A wire clamp in a contactor is worked by one screw, and this note covers that screw.

Take the front face of the copper bar as datum. The screw's tip stands on it. The clamp is tapped M3.5 × 0.6, and its front face lies 3.3 mm from the bar when open. Turning the screw draws the clamp 4.4 mm further forward. It must never reach the head.

A fixed plastic collar lies 10.9 mm from the bar, with a driver hole 4.8 mm across. The head must stay behind it and push against it when the screw is undone, so that the clamp opens. The pocket around the head is 6.6 mm wide.

Fitters use a PZ1 driver or a flat blade 4 mm wide and 0.8 mm thick, at 1 N m. The place is dry and indoors, up to 55 °C. Each unit has eight, so 2.4 million a year.

The clamp's front face travels to 3.3 + 4.4 = 7.7 mm from the bar. A shank of 8.3 mm keeps the head 0.6 mm clear of it, and that last 0.6 mm is a plain neck.

The head is 5.8 mm across, so it overlaps the 4.8 mm hole by 0.5 mm all round and still turns in the pocket. At 2.4 mm high it ends 0.2 mm behind the collar. The cross recess takes the PZ1 driver, and a slot 0.9 mm wide and 1 mm deep runs right across for the blade. A slot of 0.8 mm would be only as wide as the blade is thick, which leaves no play for the blade to enter; 0.9 mm gives it 0.1 mm.

At 1 N m the thrust is about 1,430 N. On the thread's 6.8 mm² that is 210 MPa, besides the twist, so the screw is of boron steel, hardened and zinc plated. It is cold headed with its recess and the thread is rolled, which suits millions of small screws. The tip is flat, to bear on the bar.

CAD program (OpenSCAD, mm):

```openscad
// Terminal screw. z = 0 is the underside of the head, 8.3 mm in front of the bar; z rises toward the driver.

$fn = 96;

d = 3.5;
pitch = 0.6;
SCREW_L = 8.3;
HEAD_D = 5.8;
HEAD_H = 2.4;
SLOT_W = 0.9;  // 0.1 of play for a blade 0.8 thick
SLOT_DEEP = 1;
// recess ISO 4757 Z1; its wings have a flat floor
CROSS = 3.4;
CROSS_W = 0.7;
CROSS_DEEP = 1.7;
CONE_D = 2.2;
CONE_FLOOR = 1.4;
CONE_DEEP = 2.1;

neck = (d - 0.65 * pitch) / 2;
eps = 0.01;

// A pocket, w x h, that goes down from the top.
module pocket(w, h, top, deep) {
    translate([-w / 2, -h / 2, top - deep])
        cube([w, h, deep + eps]);
}

// A round piece from [radius, z] corners.
module turned(profile) {
    rotate_extrude()
        polygon(profile);
}

function recess(top) = [
    [CONE_D / 2, top],
    [CONE_FLOOR / 2, top - CONE_DEEP],
    [0, top - CONE_DEEP]
];

module screw(profile, slotted = false) {
    top = profile[len(profile) - 1][1];
    difference() {
        turned(concat(profile, recess(top)));
        for (wings = [[CROSS, CROSS_W], [CROSS_W, CROSS]])
            pocket(wings[0], wings[1], top, CROSS_DEEP);
        if (slotted)
            pocket(2 * HEAD_D, SLOT_W, top, SLOT_DEEP);
    }
}

SCREW_HEAD = [
    [HEAD_D / 2, 0],
    [HEAD_D / 2, HEAD_H - 0.15],
    [HEAD_D / 2 - 0.15, HEAD_H]
];

screw(concat([
    [0, -SCREW_L],
    [d / 2, -SCREW_L],
    [d / 2, -pitch],
    [neck, -pitch],
    [neck, 0]
], SCREW_HEAD), slotted = true);
```
